One of two brackets that hold a robot's chest screen to its mast; this one stands on the right. Datum: robot's centre at the floor, x forward, left is +y.
- Mast: 30 mm square tubes, inner faces at y ±27.5. Across their front is a hanger plate, x 12.5 to 17.5, z 990 to 1058, with 7 mm holes at y -9.5, z 1000 and 1039, for M6 bolts from behind.
- Screen back: a plane through (155, 0, 1023), leaning back 22°; M4 screws at y -50, 50 mm up and down the slope from there.
- The left bracket takes the space at y above 0.
- The 5.5 kg screen is brought from the front and must hang by itself while it is bolted; nobody can hold nuts at the front.
- Load: 45 Nm downward bending at the hanger.
- A cable is tied along it.
- 300 a year.

Hanging first and bolting second is the main demand, so the bracket has a hook. It rests on the hanger's top edge and drops 6 mm behind it, with 0.5 mm of play.

The rest is an upright web of 3 mm steel with two flanges: one turned inward, flat on the hanger, and one turned outward, along the leaning screen. Laser cutting and two bends make it all. The web is 80 mm high and stands 1.5 mm inside the mast tube, so it slips in easily.

Beside the hanger, the relief under the hook leaves 59 mm of the web's height. There 45 Nm gives about 26 MPa.

Its weakest place is the inward flange, which bends across its 3 mm. With no help from the left bracket, 45 Nm pulls the web forward with about 920 N at the upper bolt, 49 mm above the flange's lower end. The web's middle is 9.5 mm from the nut's body, and the upper half of the flange, 29.5 mm, takes the bending: about 200 MPa. The steel is S235, which yields at 235 MPa, so the flange holds, but with little to spare.

The inward flange has 8.7 mm holes for pressed-in M6 nuts, so the bolts go in from behind with one tool. The screen's flange is 124 mm long, 12 mm past each M4 hole. Two 6 mm holes in the web take the cable tie. The finish is zinc.

CAD program (build123d, mm):

```python
"""Screen cheek right. Drawn lying on its web: x is the height above the floor, negated; y runs forward; z runs to the robot's right from its y = -23."""

import math
from collections import namedtuple
from build123d import *

SCREEN_AT, SCREEN_LEAN = (233, 0, 968), 22
SCREEN_DEPTH = 52
MAST_X = -2.5
MAST_Y = 42.5
TUBE = 30
BRACKET_T = 3
VESA_UP, VESA = 80, 100  # VESA MIS-D 100, M4
CHEEK_Z, CHEEK_H, CHEEK_PLAY, HOOK_H = 990, 80, 1.5, 6
HANGER_X, HANGER_T, HANGER_H = MAST_X + TUBE / 2, 5, 68


def corners(dx, dy, at=(0, 0)):
    return [(at[0] + i * dx / 2, at[1] + j * dy / 2) for i in (1, -1) for j in (1, -1)]


def around(r, angles, at=(0, 0)):
    return [(at[0] + r * math.cos(math.radians(a)), at[1] + r * math.sin(math.radians(a))) for a in angles]


CHEEK_BOLTS = corners(19, 39, (0, CHEEK_Z + 29.5))
CLINCH = {4: (5.4, 7.9, 2), 6: (8.7, 11, 4)}  # self-clinching nuts: shank, body, height
TIE_HOLE = 6
CHEEK_TIE_X, CHEEK_TIE_Z = 62, 1006
CUT = Mode.SUBTRACT
X, Y, Z = Vector(1, 0, 0), Vector(0, 1, 0), Vector(0, 0, 1)
SCREEN = Plane(SCREEN_AT, x_dir=Y, z_dir=X.rotate(Axis.Y, -SCREEN_LEAN))


def slab(x=(-700, 700), y=(-700, 700), z=(-700, 1700), on=Plane.XY):
    """A block between limits."""
    corner = on.from_local_coords((min(x), min(y), min(z)))
    return Solid.make_box(*(max(v) - min(v) for v in (x, y, z)), Plane(corner, on.x_dir, on.z_dir))


Bend = namedtuple("Bend", "start end angle radius")  # the flange lies to the right of the line from start to end
K_FACTOR = 0.38


def allowance(t, radius, angle=90):
    return math.radians(abs(angle)) * (radius + K_FACTOR * t)


def setback(t, radius):
    """How far the middle of a square bend lies, in the flat, from the outer face of its flange."""
    return radius + t - allowance(t, radius) / 2


def folded(flat, t, bends=()):
    """Sheet metal: the flat blank, bent along each line in turn, outer flanges first."""
    sheet = Solid.extrude(flat.face(), Z * t)
    for start, end, angle, radius in bends:
        along = Vector(end) - Vector(start)
        out, zone = along.normalized().cross(Z), allowance(t, radius, angle)
        root = Plane(Vector(start) - out * zone / 2, x_dir=out, z_dir=Z)
        hinge = Axis(root.origin + Z * (t + radius if angle > 0 else -radius), along * -angle)
        leaf = (sheet & slab((0, 700), on=root)).solids().sort_by_distance(Vector(start) + along / 2)[0]
        flange = (leaf & slab((zone, 700), on=root)).translate(-out * zone).rotate(hinge, abs(angle))
        section = Face(Wire.make_polygon([root.origin, root.origin + along, root.origin + along + Z * t, root.origin + Z * t]))
        with BuildPart() as bent:
            add(sheet)
            add(leaf, mode=CUT)
            add([Solid.revolve(section, abs(angle), hinge), flange])
        sheet = bent.part
    return sheet


def holes(points, d):
    """Round holes in the open sketch."""
    with Locations(*points):
        Circle(d / 2, mode=CUT)


def tie_holes(*bridges):
    holes([p for x, y, angle in bridges for p in around(TIE_HOLE, (angle + 90, angle - 90), (x, y))], TIE_HOLE)


CHEEK_Y, CHEEK_X = MAST_Y - TUBE / 2 - CHEEK_PLAY - BRACKET_T, HANGER_X + HANGER_T


def screen_cheek_flat(side):
    """The blank's x runs up (down on the right side), and its y forward. Its hook carries the screen until the bolts are in."""
    t, back = BRACKET_T, setback(BRACKET_T, BRACKET_T)

    def beside_screen(up, out):
        at = SCREEN.from_local_coords((0, VESA_UP + up, out - SCREEN_DEPTH - back))
        return side * at.Z, at.X

    def on_flange(y):
        return CHEEK_X + 2 * back - (CHEEK_Y + t - y)

    eye, seat, top, hook = VESA / 2 - CHEEK_Y - back, CHEEK_Z + HANGER_H, CHEEK_Z + CHEEK_H, HANGER_X - 0.5
    band = [(side * z, x) for z, x in (
        (CHEEK_Z, on_flange(0.5)), (seat - HOOK_H - 3, on_flange(0.5)), (seat - HOOK_H - 3, CHEEK_X + 3 * t), (seat, CHEEK_X + 3 * t), (seat, hook),
        (seat - HOOK_H, hook - 1.5), (seat - HOOK_H, hook - 12), (top, hook - 12), (top, 140), (CHEEK_Z, 172))]
    flange = [beside_screen(*p) for p in ((-62, -7), (62, -7), (62, eye + 10), (-62, eye + 10))]
    with BuildSketch() as flat:
        Polygon(*band[::side], align=None)
        Polygon(*flange[::side], align=None)
        fillet(flat.vertices(), 0.5)
        holes([(side * z, on_flange(y)) for y, z in CHEEK_BOLTS[:2]], CLINCH[6][0])
        tie_holes((side * CHEEK_TIE_Z, CHEEK_TIE_X, 90))
        holes([beside_screen(up, eye) for up in (VESA / 2, -VESA / 2)], 4.5)
    heel = [(side * z, CHEEK_X + back) for z in (CHEEK_Z, seat - HOOK_H - 3)]
    return flat.sketch, t, [Bend(beside_screen(side * 62, 0), beside_screen(-side * 62, 0), 90, t), Bend(*heel[::side], -90, t)]


result = folded(*screen_cheek_flat(-1))
```
